This is the rotating body of a 63 mm sewer camera head. Datum: its rear face, on the rotation axis.

- Rear: a cap with a 41 mm spigot and O-ring, four M2.5 screws on radius 26 at 56 degrees either side of the cross axis. Ahead of it the drives and board fill 40 mm diameter, 34.7 deep.
- Camera: 33.8 wide, tilting about a cross axis at 74; it sweeps 37 mm rearward. Its 8 mm trunnions run in bearings 8 × 12 × 2.5 with 8 × 1 O-rings.
- Sides: a belt and a sensor board under sealed covers, 42 wide, up to 99, with M2 screws. The tilt motor reaches across from one side at 26.3; wires cross to both.
- Tips: lamp modules 9.6 × 22.8, 5 deep, each under a plate held by four M1.6 screws.
- Between the covers, on one side: a gas fill valve M8 × 1 at 22, its 20 mm flange seated 28.6 from the rotation axis.

It must stay dry at 5 m of water and survive knocks. 240 a year.

One sealed body has to hold two drives and leave the camera free in the wet, so I machine it from a single 63 mm bar of 6061, 106 mm long, with no joint between cheeks and base.

From behind, a 41 mm bore goes 35 mm deep for the drives. From the front, a slot 34.4 mm wide gives the camera 0.3 mm a side. Its floor lies 37.5 mm behind the tilt axis, just clear of the sweep. That leaves 1.5 mm between wet slot and dry bore. At 5 m of water it sees about 0.5 × 0.05 × (34.4/1.5)² = 13 MPa.

Flats 22 mm from the axis carry the covers and their seal grooves, and leave cheeks 4.8 mm thick. Each holds a bearing seat 2.2 mm deep with the O-ring on its wet side. Windows 13 mm long join the bore to the space under both covers, for motor and wires. The tips have pockets for the lamps, with drilled ways for their wires.

CAD program (CadQuery, mm):

```python
"""Fork. z runs forward along the rotation axis, and the rear face, the brief's datum, lies at z = 92. The cross axis is x, with the left at +x."""

import math
import cadquery as cq

HEAD_D = 63
FORK_BACK = 92
FORK_TIP = 198
FORK_BORE, FORK_FLOOR, SLOT_FLOOR, SLOT_HALF, CHEEK_X = 41, 127, 128.5, 17.2, 22
COVER_HALF = 21
COVER_FRONT = 191
COVER_SCREW_Y = 17.7
COVER_SCREW_Z = (100, 143, 186)
COVER_ROOM = (12.6, 108, 181, 27.7)
TILT_Z = 166
TILT_MOTOR_Z = 118.3
TILT_MOTOR_X = 21
TILT_BEARING, TILT_BEARING_X, TILT_SEAL = (8, 12, 2.5), 19.8, (9.6, 17.8, 19.1)  # the seal's groove: diameter, from, to
TILT_BOARD_Z = 151
TIP_HALF = 18
LAMP_WIRE, LAMP_WIRE_HOLE = (CHEEK_X, 5, 109), 2.2  # a plain hole for the left cheek lamp's wires
HEAD_VALVE = (0, 28.6, 114)
PITCH = {1.6: 0.35, 2: 0.4, 2.5: 0.45, 3: 0.5, 4: 0.7, 5: 0.8, 6: 1}
LIGHT_PRESS = 0.01
SIDES = (1, -1)


def polar(r, degrees):
    return r * math.cos(math.radians(degrees)), r * math.sin(math.radians(degrees))


def both(points):
    """The points on the left, then their mirror images on the right."""
    return [(s * x, y, z) for s in SIDES for x, y, z in points]


CAP_SCREWS = both([(*polar(26, s * 56), FORK_BACK) for s in SIDES])
COVER_SCREWS = [(CHEEK_X, s * COVER_SCREW_Y, z) for z in COVER_SCREW_Z for s in SIDES]
TILT_PLATE_SCREWS = [(TILT_MOTOR_X, s * 9.8, TILT_MOTOR_Z) for s in SIDES]
TILT_BOARD_HOLES = both([(8.5, 4, 0)])
TIP_SCREWS = [(x, s * 14.8, FORK_TIP) for x in (19.8, 24.3) for s in SIDES]


def holes(points, way, steps, point=180):
    """Cutters for stepped holes into a face that looks along way: (diameter, depth) from the mouth down, and the drill's point angle."""
    wall, above = [], 0
    for d, depth in steps:
        wall += [(d / 2, -above), (d / 2, -depth)]
        above = depth
    tip = (0, -above - wall[-1][0] * math.tan(math.radians(90 - point / 2)))
    cutter = cq.Workplane("XZ").polyline([(0, 0), *wall, tip]).close().revolve(360, (0, 0, 0), (0, 1, 0)).val()
    return cq.Workplane("XY").newObject([cutter.moved(cq.Location(cq.Plane(origin=p, normal=way))) for p in points])


def tapped(points, way, size, depth):
    return holes(points, way, [(size, depth), (size - PITCH[size], depth + 2.5 * PITCH[size])], point=140)


def cheek_block(x, depth, half, z0, z1, radius):
    """A block with rounded corners on a cheek, from x over depth along the x axis."""
    return (
        cq.Workplane("YZ", origin=(x, 0, (z0 + z1) / 2))
        .rect(2 * half, z1 - z0)
        .extrude(depth)
        .edges("|X")
        .fillet(radius)
    )


def seal_groove(side, width, depth):
    """A groove for a cord around the room under a cheek's cover."""
    half, rear, front, _ = COVER_ROOM
    outer, inner = (
        cheek_block(side * CHEEK_X, -side * depth, half + 1.6 + e, rear - 1.6 - e, front + 1.6 + e, 7.1 + e)
        for e in (width / 2, -width / 2)
    )
    return outer.cut(inner)


r, seat = HEAD_D / 2, CHEEK_X - TILT_BEARING_X

fork = (
    cq.Workplane("XY", origin=(0, 0, FORK_BACK))
    .circle(r)
    .extrude(FORK_TIP - FORK_BACK)
    .faces("<Z")
    .workplane(origin=(0, 0, FORK_BACK))
    .hole(FORK_BORE, FORK_FLOOR - FORK_BACK)
    .faces("<Z")
    .edges(cq.selectors.RadiusNthSelector(0))
    .chamfer(0.4)
)
fork = fork.cut(
    cq.Workplane("XY", origin=(0, 0, SLOT_FLOOR)).rect(2 * SLOT_HALF, 2 * HEAD_D).extrude(FORK_TIP - SLOT_FLOOR)
)

for s in SIDES:
    way = (s, 0, 0)
    fork = fork.cut(
        cq.Workplane("YZ", origin=(-HEAD_D, 0, 0))
        .polyline([(s * (TIP_HALF + 3), FORK_TIP), (s * (TIP_HALF + 13), FORK_TIP - 10), (s * (TIP_HALF + 13), FORK_TIP)])
        .close()
        .extrude(2 * HEAD_D)
    )
    fork = fork.cut(cheek_block(s * CHEEK_X, s * r, COVER_HALF, FORK_BACK - 10, COVER_FRONT, 2.2))
    fork = fork.cut(seal_groove(s, 1.3, 0.75))
    fork = fork.cut(holes([(s * CHEEK_X, 0, TILT_Z)], way, [(TILT_BEARING[1] - LIGHT_PRESS, seat), (10.2, seat + 0.1), (8.2, CHEEK_X - SLOT_HALF)]))  # bearing MR128
    seal_d, seal_from, seal_to = TILT_SEAL
    fork = fork.cut(holes([(s * seal_to, 0, TILT_Z)], way, [(seal_d, seal_to - seal_from)]))  # O-ring 8 x 1
    fork = fork.cut(cheek_block(s * CHEEK_X, -s * 5, 6.6, TILT_MOTOR_Z - 6.5, TILT_MOTOR_Z + 6.5, 1.6))  # window to the gear room
    fork = fork.cut(tapped([(s * x, y, z) for x, y, z in COVER_SCREWS[:2]], way, 2, 4.5))
    fork = fork.cut(holes([(s * x, y, z) for x, y, z in COVER_SCREWS[2:]], way, [(2, CHEEK_X - SLOT_HALF)]))
    # The lamp's pocket and the way of its wires, which are potted with it
    fork = fork.cut(
        cq.Workplane("XY", origin=(s * 23.3, 0, FORK_TIP)).rect(2 * 4.9, 2 * 11.5).extrude(-5).edges("|Z").fillet(3.6)
    )
    fork = fork.cut(holes([(s * 19.6, 0, FORK_TIP - 5)], (0, 0, 1), [(2, 16)], point=140))
    fork = fork.cut(holes([(s * CHEEK_X, 0, 178.4)], way, [(3, 3)], point=118))

fork = (
    fork.cut(cheek_block(CHEEK_X, TILT_MOTOR_X - CHEEK_X, 12.3, TILT_MOTOR_Z - 6.5, TILT_MOTOR_Z + 6.5, 1.6))
    .cut(holes(TILT_PLATE_SCREWS, (1, 0, 0), [(2, 3.5)]))
    .cut(tapped([(-CHEEK_X, -x, TILT_BOARD_Z + y) for x, y, _ in TILT_BOARD_HOLES], (-1, 0, 0), 1.6, 2.6))
    .cut(holes([LAMP_WIRE], (1, 0, 0), [(LAMP_WIRE_HOLE, 4)]))
    .cut(tapped(both(TIP_SCREWS), (0, 0, 1), 1.6, 4))
    .cut(tapped(CAP_SCREWS, (0, 0, -1), 2.5, 4.8))
    .cut(holes([(0, r, HEAD_VALVE[2])], (0, 1, 0), [(20.4, r - HEAD_VALVE[1]), (8, 14)]))  # M8 x 1
)

result = fork
```
